- Closes the gear room in each side of a robot's wrist. Seen from outside, both sides are alike, and one cover should fit both.
- Datum: the joint face, on top of the gasket, with x and y from the bend axis.
- Joint face outline: an arc of 69 mm radius about (0, 0) and one of 36.5 mm about (-118, 0), joined by tangents. The room inside it has radii of 60 and 26 mm about the same points.
- M4 threads, 9 mm deep, at (52.8, ±37), (-11.2, ±63.5), (-72, ±46) and (-138.2, ±24.1).
- At the bend axis a screw head, 10 mm across, stands 8.1 mm out of the joint face, on a 25 mm washer that stands 2.1 mm out. At (-81.4, 8), seen from outside, the head of a gear's pin, 33 mm across, stands 0.1 mm out.
- Oil inside; a thin gasket lies between. IP67 outside, with knocks from scrap.
- 3,000 a year.

The screw head needs 8.1 mm of depth at one place only. So the cover has a flat rim and rises to a ridge along the line between the two centres: 9 mm deep inside and 13 mm high outside at the bend axis, which leaves 0.9 mm over the head. The sloped sides also stiffen it and shed water.

The rim is 4.5 mm thick and about 9 mm wide, which matches the band round the gear room. Eight 4.5 mm holes let M4 x 12 screws reach about 7 mm into the threads. The shape is symmetrical about its long axis, so one mould serves both sides.

At 3,000 a year a steel mould pays, and gravity die casting in A356 gives a dense wall of about 4 mm that holds oil. The rim's edge has 2.5° of draft. Only the joint face is milled and the holes drilled; the outside is painted.

CAD program (FreeCAD, mm):

```python
"""Wrist cover."""

import math
import FreeCAD as App
import Part
from FreeCAD import Vector

DIE_DRAFT = 2.5  # gravity die casting
CLEAR = {3: 3.4, 4: 4.5, 5: 5.5, 6: 6.6, 8: 9, 10: 11, 12: 13.5, 16: 18, 20: 24}


def polar(radius, degrees, centre=(0, 0)):
    return centre[0] + radius * math.cos(math.radians(degrees)), centre[1] + radius * math.sin(math.radians(degrees))


def belt(circles, z):
    """The outline round circles (u, v, r), counter-clockwise, at height z."""
    pairs = list(zip(circles, circles[1:] + circles[:1]))
    normals = [math.degrees(math.atan2(b[1] - a[1], b[0] - a[0]) - math.acos((a[2] - b[2]) / math.dist(a[:2], b[:2]))) for a, b in pairs]
    edges = []
    for k, (a, b) in enumerate(pairs):
        sweep_by = (normals[k] - normals[k - 1]) % 360
        start, middle, end = [Vector(*polar(a[2], normals[k - 1] + part * sweep_by, a), z) for part in (0, 0.5, 1)]
        edges.append(Part.Arc(start, middle, end).toShape())
        edges.append(Part.LineSegment(end, Vector(*polar(b[2], normals[k], b), z)).toShape())
    return Part.Wire(edges)


def tapered(*levels):
    """A ruled loft through outlines (height, circles)."""
    return Part.makeLoft([belt(circles, height) for height, circles in levels], True, True)


def drafted(circles, base, up, edge, draft):
    """A pad that narrows away from its parting plane, with rounded edges."""
    top = base + up
    pad = tapered((base, circles), (top, inset(circles, up * math.tan(math.radians(draft)))))
    return pad.makeFillet(edge, [e for e in pad.Edges if e.CenterOfMass.z > top - 0.01])


inset = lambda circles, by: [(u, v, r - by) for u, v, r in circles]
CROSS_X, CHEEK_TAIL_R = -118, 36
COVER_SCREWS = [polar(64.5, angle) for angle in (35, 100, 260, 325)] + [(-72, 46), (-72, -46)] + [polar(CHEEK_TAIL_R - 4.5, angle, (CROSS_X, 0)) for angle in (130, 230)]
WRIST_COVER_OUTLINE, WRIST_COVER_RIM = [(0, 0, 69), (CROSS_X, 0, CHEEK_TAIL_R)], 4.5


def wrist_cover_skin():
    pad = drafted(WRIST_COVER_OUTLINE, -1.5, WRIST_COVER_RIM + 1.5, edge=0.8, draft=DIE_DRAFT)
    ridge = tapered((WRIST_COVER_RIM - 0.5, inset(WRIST_COVER_OUTLINE, 8.5)), (13, [(0, 0, 9), (CROSS_X, 0, 2.5)]))
    return pad.fuse(ridge).removeSplitter()


def wrist_cover_core():
    return tapered((-2, inset(WRIST_COVER_OUTLINE, 8.5)), (0.3, inset(WRIST_COVER_OUTLINE, 9)), (9, [(0, 0, 8), (CROSS_X, 0, 1.5)]))


cover = wrist_cover_skin().cut(wrist_cover_core())

# joint face
cover = cover.cut(Part.makeBox(232, 146, 2, Vector(-42 - 232 / 2, -146 / 2, -2)))

# screw holes
for x, y in COVER_SCREWS:
    cover = cover.cut(Part.makeCylinder(CLEAR[4] / 2, 6, Vector(x, y, 0)))

result = cover
Part.show(result)
```
